- One sheet of the stator in a two-phase stepper motor with 1.8° steps.
- Rotor: 11.2 mm across with 50 teeth; the air gap is 0.05 mm.
- Windings: eight coils at 45°, each 35 turns of 0.16 mm wire, up to 1.3 mm thick, over a 0.62 mm lining. They are wound in place by a needle that enters from the bore.
- Outside: the 20 mm square motor frame, with 2 mm corner radii. The stack is the motor's visible outer wall.
- Four M2 tie screws run through on a 16 mm square.
- The stack is 15 mm long and must hold together as a block, since both end covers centre in its bore.
- The rear cover has four holes, 1.1 mm across and 0.5 mm deep, for the locking pegs of the last sheet, which clock it. The first lies 8.6 mm and 5.8 mm from the axis in X and Y, the others a quarter turn apart.
- 45,000 sheets a year at 0.5 mm each.

At 45,000 a year a progressive die is a sensible way to cut these teeth. The sheet is M400-50A, 0.5 mm thick, with a bonding varnish.

Eight poles at 45° stand 6.25 rotor teeth apart. Neighbouring poles are thus a quarter pitch out of step, which gives the two phases. Each pole has five teeth, 0.27 mm wide with gaps of 0.44 mm, on a shoe 3.1 mm wide.

The pole's neck is only 1.4 mm wide, to leave the slot to lining and wire. The slots end on an octagon of 17.4 mm across flats. That leaves a yoke of 1.3 mm at the flats, and each side of it carries half the pole's flux.

Four half-sheared pegs, 1 mm across and 0.25 mm high, lock each sheet into the next. They sit in the thick corners, clear of the 2.2 mm screw holes. Punching alone can't hold a gap of 0.05 mm, so the bore is punched at 11.25 mm and honed to 11.3 mm through the bonded stack. A sheet punched at 11.3 mm would leave nothing to hone: taking the same 0.05 mm off its bore would widen the gap to 0.075 mm.

The part in CadQuery (millimetres):

```python
"""Stator lamination."""

from math import cos, radians, sin, tan
import cadquery as cq

M2_HOLE = 2.2
FRAME = 20
FRAME_R = 2
TIE_PITCH = 16
SHEET_T = 0.5
POLES, ROTOR_TEETH, POLE_TEETH = 8, 50, 5
STATOR_BORE, YOKE_AF, POLE_W, SHOE_W, SHOE_BACK = 11.3, 17.4, 1.4, 3.1, 6.35
PUNCHED_BORE = 11.25  # the bonded stack is honed to STATOR_BORE, from which the teeth are measured
TOOTH_GAP = 0.44
TOOTH_H = 0.35
LOCK_D = 1
LOCK_H = 0.25
LOCK_AT = (8.6, 5.8)


def turn(point, angle):
    """A point of the XY plane, turned about the origin."""
    c, s = cos(radians(angle)), sin(radians(angle))
    return (point[0] * c - point[1] * s, point[0] * s + point[1] * c)


LOCKS = [turn(LOCK_AT, 90 * k) for k in range(4)]


def slot_outline(wall, start):
    """The slot between the poles at 0 and 45 degrees, less a lining, from a radius outward."""
    flank, back = POLE_W / 2 + wall, YOKE_AF / 2 - wall
    corner = (back, back * tan(radians(180 / POLES)))
    return [(start, flank), (back, flank), corner, turn((back, -flank), 360 / POLES), turn((start, -flank), 360 / POLES)]


def slot_punch():
    """One slot with its opening between two pole shoes."""
    shoe = [(STATOR_BORE / 2 - 0.6, SHOE_W / 2), (SHOE_BACK, SHOE_W / 2)]
    return [*shoe, *slot_outline(0, SHOE_BACK), *[turn((u, -v), 360 / POLES) for u, v in shoe[::-1]]]


TOOTH_GAPS = [pole * 360 / POLES + (k - POLE_TEETH / 2 + 1) * 360 / ROTOR_TEETH for pole in range(POLES) for k in range(POLE_TEETH - 1)]

lamination = (
    cq.Workplane("XY")
    .rect(FRAME, FRAME)
    .extrude(SHEET_T)
    .edges("|Z")
    .fillet(FRAME_R)
    .faces(">Z")
    .workplane(origin=(0, 0, 0))
    .hole(PUNCHED_BORE)
    .faces(">Z")
    .workplane(origin=(0, 0, 0))
    .rect(TIE_PITCH, TIE_PITCH, forConstruction=True)
    .vertices()
    .hole(M2_HOLE)
)

slot = cq.Workplane("XY").polyline(slot_punch()).close().extrude(SHEET_T)
for pole in range(POLES):
    lamination = lamination.cut(slot.rotate((0, 0, 0), (0, 0, 1), pole * 360 / POLES))

gap = cq.Workplane("XY").center(STATOR_BORE / 2, 0).rect(2 * TOOTH_H, TOOTH_GAP).extrude(SHEET_T)
for angle in TOOTH_GAPS:
    lamination = lamination.cut(gap.rotate((0, 0, 0), (0, 0, 1), angle))

locks = cq.Workplane("XY").pushPoints(LOCKS).circle(LOCK_D / 2)
lamination = lamination.union(locks.extrude(SHEET_T + LOCK_H))
dimples = cq.Workplane("XY").pushPoints(LOCKS).circle(LOCK_D / 2).extrude(LOCK_H)
lamination = lamination.cut(dimples)

result = lamination
```
